A rod seal sits in the nose of a brass cover inside an air cylinder, and something has to keep it there. The seat for this part is 8.5 mm across, ±0.006 mm, and 2 mm deep from the nose's face to a shoulder. The nose is 10.2 mm outside. Below the shoulder is the seal's pocket, 7.4 mm at its mouth.

The seal's lips face this part. The inner lip ends at about 4.5 mm across, and drive air must get between the lips. A 3.96 mm rod slides through the middle.

A urethane bumper of 8 mm outside and 4.6 mm bore lands on the outer face, which must not stand proud, with up to about 115 N. Leaking air behind the seal could push outwards with 16 N. Nothing else holds the part in. It gets greasy, dry air. Quantity: 6,000 a year.

With no room for a thread or a snap ring in 2 mm, the part is a plain ring held by its press fit. It is turned from C360 brass, like the cover, so the fit does not change with temperature.

The outside is 8.52 ±0.006 mm. With the seat's own band the interference runs from 0.008 to 0.032 mm: enough to hold against 16 N by estimate, still to be proved by a push-out test, without overloading the thin nose.

It is 2 mm long and ends flush. The bore is 5 mm, which clears the rod and the inner lip's end and lets air in between the lips.

All edges have 0.3 mm chamfers, so it starts straight and fits either way round. The shoulder keeps a contact ring from 7.4 to 7.92 mm, 6.3 mm²: 115 / 6.3 = 18 MPa, low for brass.

CAD program (build123d, mm):

```python
"""Rear seal retainer. Closes the seal's pocket in the rod cover's nose, and takes the bumper. It fits either way round."""

from build123d import *

RETAINER_PRESS = 0.02
LEAD = 0.3  # chamfer on all four edges
ROD_SEAL_MOUTH_D = 5  # the ring's bore: clears the inner lip's end, and lets the air between the lips
REAR_RETAINER_D, REAR_RETAINER_L = 8.5, 2  # flush in the nose, on a shoulder
ON_BASE = (Align.CENTER, Align.CENTER, Align.MIN)
outside = REAR_RETAINER_D + RETAINER_PRESS
bore = ROD_SEAL_MOUTH_D
length = REAR_RETAINER_L
edge = LEAD

with BuildPart() as ring:
    Cylinder(outside / 2, length, align=ON_BASE)
    Hole(bore / 2)
    if edge:
        chamfer(ring.edges().filter_by(GeomType.CIRCLE), edge)

result = ring.part
```
